Close the top of a toy robot's power module so that no child reaches the battery without a tool.

Datum: the tray's rim plane, on its centre line; y runs forward. The tray's outside is 55.3 mm wide, from y = -45 to 35.8. Posts 4.6 mm thick, with 1.75 mm holes, stand 1 mm above the rim at (±21, -29) and (±21, 14).

The battery's top, round y = -33, is at 5.0 mm; squeeze its 2 mm foam pad by a third. The board's top is at -1.9 mm; keep 7 mm free above it under the speaker, which is 20 mm across and 4 mm thick. A lead with a 12.3 x 4.8 mm plug leaves upward near (-6.5, 16); its grommet suits a 13 x 5.6 mm port in a 1.5 mm wall.

Front openings, shared with the tray, at (x, height): switch 5 x 2.7 mm at (-4.7, 0.3), lamp 1.6 x 2.6 at (3, -0.3), USB-C 9.4 x 3.8 at (11.5, -0.3), in a recess 12.8 x 7 mm and 0.4 mm deep for the plug's body.

Body panels pass 8 mm above the rim over y = 20 to 28 and behind -44; elsewhere 15 mm is free. 50,000 a year.

Battery and body panels set the height. The pad squeezed to 1.3 mm puts the underside at 6.3 mm, and a 1.5 mm skin ends at 7.8 mm, just under the panels.

The speaker doesn't fit below that with 7 mm over the board. It gets a round dome, 4 mm higher, at y = -9 where there is room. Its underside then lies at 5.3 mm, 7.2 mm above the board. Nineteen holes of 2 mm let the sound out.

Four wells take 2.2 mm tapping screws into the posts, so opening needs a screwdriver. Each well's floor is 1.4 mm thick, and a 1 mm deep socket under it centres the lid on its post. The 13 x 5.6 mm port passes the plug, and the grommet then shuts it.

I mould the lid in ABS. The front openings are split at the rim and widest there, so the mould's halves form the lid's share without slides. The walls are about 1.5 mm thick with 0.7 degrees of draft.

The part in FreeCAD (millimetres):

```python
"""Module lid, top up. The tray's rim, the brief's datum, lies at z = 20 here; x and y are the brief's."""

import math
import FreeCAD as App
import Part
from FreeCAD import Vector

U = 8
PLAY = 0.1  # clearance on each side
DRAFT = 1
SKIN = 1.4  # floor of the screw wells
FLOOR_R = 0.8
BOX_X, BOX_FRONT, BOX_R, BOX_WALL = 3.5 * U - PLAY, 36, 3, 1.7
BOX_SEAM = 20
BOX_TOP = 27.8
FLOOR = 1.5
BOX_STEP, BOX_DRAFT = -45.3, 0.7  # the lid's rear end before its inset, clear of the body panel there; the walls' draft in degrees
LID_SCREWS = (-21, -29), (21, -29), (-21, 14), (21, 14)
CLEAR = 2.4
POST = 4.6
WELL = 4.8
WELL_D = 7.2
BOARD_T = 1.6
MAIN_BOARD_Z = 16.5
SWITCH_AT, CHARGE_AT, LAMP_AT, LAMP_WINDOW = (-4.7, 23.9), (11.5, 24.2), (3, 24.9), (1.6, 2.6)
USB_H, USB_MOUTH, USB_RECESS = 3.2, (9.4, 3.8), (12.8, 7, 0.4)  # USB-C socket; the recess takes a plug's body of 12.35 x 6.5
PLUGS = {"battery": (10.7, -22.3), "speaker": (13.7, -0.7), "left motor": (13.7, -7.2), "right motor": (-13.7, 22.7), "eyes": (-6.5, 0.2)}
SLIDE_SWITCH_MID = 2.2
SLIDE_SWITCH_LEVER_X = 2
SLIDE_SWITCH_LEVER_Y = 1.5
SLIDE_SWITCH_TRAVEL = 2
SPEAKER_D = 20
SPEAKER_OPEN = 16.8
SPEAKER_Y = -9
DOME_H = 4
GRILLE_HOLE, LEAD_PORT, LEAD_PORT_AT = 2, (13, 5.6), (PLUGS["eyes"][0], 16.1)  # the eye lead's plug passes the port, and its grommet then shuts it, behind the front body panel


def patch(x0, x1, y0, y1, corner, z):
    """A rounded rectangle's wire at height z."""
    up = Vector(0, 0, 1)
    a0, a1, b0, b1 = x0 + corner, x1 - corner, y0 + corner, y1 - corner
    return Part.Wire([
        Part.makeLine(Vector(a0, y0, z), Vector(a1, y0, z)),
        Part.makeCircle(corner, Vector(a1, b0, z), up, 270, 360),
        Part.makeLine(Vector(x1, b0, z), Vector(x1, b1, z)),
        Part.makeCircle(corner, Vector(a1, b1, z), up, 0, 90),
        Part.makeLine(Vector(a1, y1, z), Vector(a0, y1, z)),
        Part.makeCircle(corner, Vector(a0, b1, z), up, 90, 180),
        Part.makeLine(Vector(x0, b1, z), Vector(x0, b0, z)),
        Part.makeCircle(corner, Vector(a0, b0, z), up, 180, 270),
    ])


def prism(outline, start, end, taper=DRAFT):
    """A rounded rectangle drawn from one height to another, narrowing on the way."""
    x0, x1, y0, y1, corner = outline
    inset = abs(end - start) * math.tan(math.radians(taper))
    far = patch(x0 + inset, x1 - inset, y0 + inset, y1 - inset, corner - inset, end)
    return Part.makeLoft([patch(*outline, start), far], True, True)


def round_end(solid, z, radius):
    """Fillet all edges of the flat end at height z."""
    return solid.makeFillet(radius, [e for e in solid.Edges if abs(e.CenterOfMass.z - z) < 0.01])


def hollow(outline, start, floor):
    """The inside of a shell, rounded at its floor."""
    return round_end(prism(outline, start, floor, BOX_DRAFT), floor, FLOOR_R)


def pillars(points, d, start, end, taper=DRAFT):
    """Round posts or cored holes, d across at start."""
    height = abs(end - start)
    small = d / 2 - height * math.tan(math.radians(taper))
    way = Vector(0, 0, 1 if end > start else -1)
    if taper:
        return [Part.makeCone(d / 2, small, height, Vector(x, y, start), way) for x, y in points]
    return [Part.makeCylinder(d / 2, height, Vector(x, y, start), way) for x, y in points]


def box_outline(inset, rear):
    return inset - BOX_X, BOX_X - inset, rear + inset, BOX_FRONT - inset, BOX_R - inset / 2


def screw_wells(shell, points, outside, seam):
    """Tubes from a shell's outer face to its seam, each with a floor for the screw's head and a socket for the post."""
    way = 1 if seam > outside else -1
    shell = shell.fuse(pillars(points, WELL_D + 0.3, outside + way * FLOOR / 2, seam, BOX_DRAFT)).removeSplitter()
    shell = shell.cut(pillars(points, WELL + 0.3, outside, seam - way * (1 + SKIN), BOX_DRAFT))
    shell = shell.cut(pillars(points, POST + 2 * PLAY, seam, seam - way, 0))
    return shell.cut(pillars(points, CLEAR, outside, seam, 0))


BOARD_TOP = MAIN_BOARD_Z + BOARD_T
FRONT_OPENINGS = [  # x, z, width and height for the switch's lever, the charge lamp and the charging socket, and the plug's recess with its depth; all lie across the seam of tray and lid
    (SWITCH_AT[0], BOARD_TOP + SLIDE_SWITCH_MID, SLIDE_SWITCH_LEVER_X + SLIDE_SWITCH_TRAVEL + 1, SLIDE_SWITCH_LEVER_Y + 1.2),
    (LAMP_AT[0], BOARD_TOP + USB_H / 2, *LAMP_WINDOW),
    (CHARGE_AT[0], BOARD_TOP + USB_H / 2, *USB_MOUTH),
    (CHARGE_AT[0], BOARD_TOP + USB_H / 2, *USB_RECESS),
]


def front_opening(x, z, width, height, depth=BOX_WALL):
    """Widest at the seam, so that the mould's halves shut on a slant."""
    side = [(width / 2, z - height / 2), (width / 2 + 0.3, BOX_SEAM), (width / 2, z + height / 2)]
    y = BOX_FRONT - 0.25 - depth
    points = [Vector(x + dx, y, up) for dx, up in side] + [Vector(x - dx, y, up) for dx, up in reversed(side)]
    return Part.Face(Part.makePolygon(points + points[:1])).extrude(Vector(0, U, 0))


SPEAKER_Z = BOX_TOP + DOME_H - FLOOR - 1

dome = [(0, SPEAKER_Y)]
part = prism(box_outline(0.25, BOX_STEP), BOX_SEAM, BOX_TOP, BOX_DRAFT)
part = round_end(part, BOX_TOP, FLOOR_R + 1)
part = part.fuse(pillars(dome, SPEAKER_D + 3.6, BOX_TOP, BOX_TOP + DOME_H)).removeSplitter()
part = part.cut(hollow(box_outline(BOX_WALL + 0.1, BOX_STEP), BOX_SEAM, BOX_TOP - FLOOR))
part = part.cut(pillars(dome, SPEAKER_D + 0.4, BOX_TOP - FLOOR, SPEAKER_Z))
part = part.cut(pillars(dome, SPEAKER_OPEN, SPEAKER_Z, SPEAKER_Z + 1))

grille = []
for radius, count in ((0, 1), (3.4, 6), (6.7, 12)):
    for i in range(count):
        angle = 2 * math.pi * i / count
        grille.append((radius * math.cos(angle), SPEAKER_Y + radius * math.sin(angle)))
part = part.cut(pillars(grille, GRILLE_HOLE, BOX_TOP + DOME_H - FLOOR - 0.1, BOX_TOP + DOME_H + FLOOR + 0.1, 0))

part = screw_wells(part, LID_SCREWS, BOX_TOP, BOX_SEAM)

port_x, port_y = LEAD_PORT_AT
length, width = LEAD_PORT
port = port_x - length / 2, port_x + length / 2, port_y - width / 2, port_y + width / 2, 1
part = part.cut(prism(port, BOX_TOP - FLOOR, BOX_TOP, -DRAFT))

for opening in FRONT_OPENINGS:
    part = part.cut(front_opening(*opening))

result = part.removeSplitter()
Part.show(result)
```
